In an autosampler, this wall shuts the dry electronics housing off from the drive channel, where acid may drip, and carries a port panel at the right end; 300 a year. From the middle of the bottom plate's top (x right, y rear, z up), it lies on two drive blocks at y = 41 with M4 threads at x = ±171, z = 93, clears a sled passing at y = 39 and the drive motor with its mount, which reach y = 40 between x = -240 and -177, z = 66 and 108, stands on M4 screws at x = -205, 0, 205, y = 51, and ends under the deck at z = 127. It also takes M3 panel screws on the end face x = 257.5 at y = 81.5, z = 16 and 109; a port pair 10 x 28 at y = 61, z = 90; a skin that starts at y = 99 there and has its inside at x = -256 on the left; M3 guard screws at x = 194, z = 19 and 94; and grommets for a 20 mm hole at x = -242, z = 53 and a 16 x 47 window at x = -50, z = 29.5.

The wall is mostly a flat face with holes at given places, so it is laser cut from 1.5 mm 5052 sheet, bent and powder coated.

The sled passes only 2 mm away, and the motor stands 1 mm away. Everything that stiffens or fastens the wall therefore turns to the rear: a flange along the top and one along the bottom, each 17 mm wide and 470 mm long. The lower one carries three clinch nuts, 10 mm from the face, for the screws from below. Reliefs 1.5 mm wide end each flange, so the sheet doesn't tear there.

The right end is bent round in the same piece and stops at y = 98.7, which leaves a 0.3 mm seam to the skin. It has clinch holes for the panel's nuts and an 18 x 36 mm window, which leaves 4 mm round the port pair.

The holes to the drive blocks are 5 mm for M4 screws, so the wall can settle on plate and blocks before they are tightened.

The part in FreeCAD (millimetres):

```python
"""Rear wall. The solid stands on z = 0, the bottom plate's top; the heights named below count from the table, CASE_Z = 11 lower."""

import math

import FreeCAD as App
import Part
from FreeCAD import Vector

UP = Vector(0, 0, 1)
DOWN = Vector(0, 0, -1)
RIGHT = Vector(1, 0, 0)
FRONT = Vector(0, -1, 0)
BOTH = (-1, 1)
CLEAR = {3: 3.4, 4: 4.5}
CLINCH_HOLE = {3: 4.2, 4: 5.4}
TRAVEL = 118  # the sled's, each way from x = 0
DECK_Z = 138
DECK_SCREW_Y = 106
PLATE_T = 9
PLATE_Z = 2
CASE_L = 515
CHANNEL = 82
CASE_Z = PLATE_Z + PLATE_T
CASE_H = DECK_Z - CASE_Z
SHEET, BEND_R, RELIEF_W, RELIEF_DEPTH = 1.5, 1.5, 1.5, 4.5  # a relief ends each flange's bend
BEND_OUT = BEND_R + SHEET
FLANGE_L, FLANGE_W, FLANGE_HOLE = 470, 17, 10
TAB_W = 14
SEAM = 0.3
SEAM_Y = DECK_SCREW_Y - TAB_W / 2
WALL_START = -CASE_L / 2 + SHEET + 0.5
FLOOR_SCREW_XS = (-205, 0, 205)
FLOOR_HOLE = 5
WALL_SCREW_Y = CHANNEL / 2 + FLANGE_HOLE
PANEL_Y = 81.5
PANEL_SCREW_ZS = (27, 120)
PORT_Y, PORT_Z = 61, 101
PORT_WINDOW = (18, 36)
SHROUD_SCREW_X, SHROUD_SCREW_ZS = 194, (30, 105)
GROMMET_HOLE = 20
LEAD_GROMMET = (-242, 64)  # x and z in the channel's wall; the leads cross above the flat cable's loop
RIBBON_WINDOW_X, RIBBON_WINDOW_Z, RIBBON_WINDOW = -50, 40.5, (16, 47, 3)  # with its grommet in, it passes the 39 x 12 plug
SLED_L = 76
BUSH_FLANGE = 1
BUFFER_L = 8
END_X = TRAVEL + SLED_L / 2 + BUSH_FLANGE + BUFFER_L
END_T = 12
TIE_X = END_X + END_T / 2
TIE_Z = 104


def profile(points, arcs):
    """A face within points; arcs gives a middle point for each side that is an arc, by the number of its first point."""
    edges = []
    for i, start in enumerate(points):
        end = points[(i + 1) % len(points)]
        if i in arcs:
            edges.append(Part.Arc(start, arcs[i], end).toShape())
        else:
            edges.append(Part.LineSegment(start, end).toShape())
    return Part.Face(Part.Wire(edges))


def holes(points, face, d):
    """Holes through the sheet, into a face that looks along face."""
    return [Part.makeCylinder(d / 2, SHEET, Vector(*point), -face) for point in points]


def window(x, y, z, r):
    """A window through the sheet between two values along each axis, with its corners rounded."""
    box = Part.makeBox(x[1] - x[0], y[1] - y[0], z[1] - z[0], Vector(x[0], y[0], z[0]))
    return box.makeFillet(r, [e for e in box.Edges if abs(e.Length - SHEET) < 1e-6])


def fold(y, length, reach):
    """A lip along the sheet's lower edge and the notch it needs, with a relief on each side."""
    a, b, r = length / 2, length / 2 + RELIEF_W, RELIEF_W / 2
    top = RELIEF_DEPTH - r
    notch = profile(
        [Vector(px, y, pz) for px, pz in (
            (-b, 0), (-b, top), (-a, top), (-a, BEND_OUT),
            (a, BEND_OUT), (a, top), (b, top), (b, 0),
        )],
        {1: Vector(-a - r, y, RELIEF_DEPTH), 5: Vector(a + r, y, RELIEF_DEPTH)},
    ).extrude(Vector(0, SHEET, 0))
    outer = BEND_OUT - BEND_OUT * math.sqrt(0.5)
    inner = BEND_OUT - BEND_R * math.sqrt(0.5)
    lip = profile(
        [Vector(-a, y + py, pz) for py, pz in (
            (0, BEND_OUT), (BEND_OUT, 0), (reach, 0),
            (reach, SHEET), (BEND_OUT, SHEET), (SHEET, BEND_OUT),
        )],
        {0: Vector(-a, y + outer, outer), 4: Vector(-a, y + inner, inner)},
    ).extrude(Vector(length, 0, 0))
    return notch, lip


x, y = CASE_L / 2, CHANNEL / 2
cx, cy = x - BEND_OUT, y + BEND_OUT  # the corner bend's centre
end_y = SEAM_Y - SEAM
diagonal = Vector(math.sqrt(0.5), -math.sqrt(0.5), 0)
sheet = profile(
    [Vector(px, py, 0) for px, py in (
        (WALL_START, y), (cx, y), (x, cy), (x, end_y),
        (x - SHEET, end_y), (x - SHEET, cy), (cx, y + SHEET), (WALL_START, y + SHEET),
    )],
    {1: Vector(cx, cy, 0) + diagonal * BEND_OUT, 5: Vector(cx, cy, 0) + diagonal * BEND_R},
).extrude(UP * CASE_H)

notch, lip = fold(y, FLANGE_L, FLANGE_W)
middle = Vector(0, 0, CASE_H / 2)
sheet = sheet.cut(notch).cut(notch.mirror(middle, UP))
sheet = sheet.fuse(lip).fuse(lip.mirror(middle, UP)).removeSplitter()

cuts = holes([(at, WALL_SCREW_Y, 0) for at in FLOOR_SCREW_XS], DOWN, CLINCH_HOLE[4])
cuts += holes([(x, PANEL_Y, z - CASE_Z) for z in PANEL_SCREW_ZS], RIGHT, CLINCH_HOLE[3])
cuts += holes([(SHROUD_SCREW_X, y, z - CASE_Z) for z in SHROUD_SCREW_ZS], FRONT, CLEAR[3])
cuts += holes([(end * TIE_X, y, TIE_Z - CASE_Z) for end in BOTH], FRONT, FLOOR_HOLE)
cuts += holes([(LEAD_GROMMET[0], y, LEAD_GROMMET[1] - CASE_Z)], FRONT, GROMMET_HOLE)

w, h = PORT_WINDOW
z = PORT_Z - CASE_Z
cuts.append(window((x - SHEET, x), (PORT_Y - w / 2, PORT_Y + w / 2), (z - h / 2, z + h / 2), 3))

w, h, r = RIBBON_WINDOW
z = RIBBON_WINDOW_Z - CASE_Z
cuts.append(window((RIBBON_WINDOW_X - w / 2, RIBBON_WINDOW_X + w / 2), (y, y + SHEET), (z - h / 2, z + h / 2), r))

for tool in cuts:
    sheet = sheet.cut(tool)

result = sheet.removeSplitter()
Part.show(result)
```
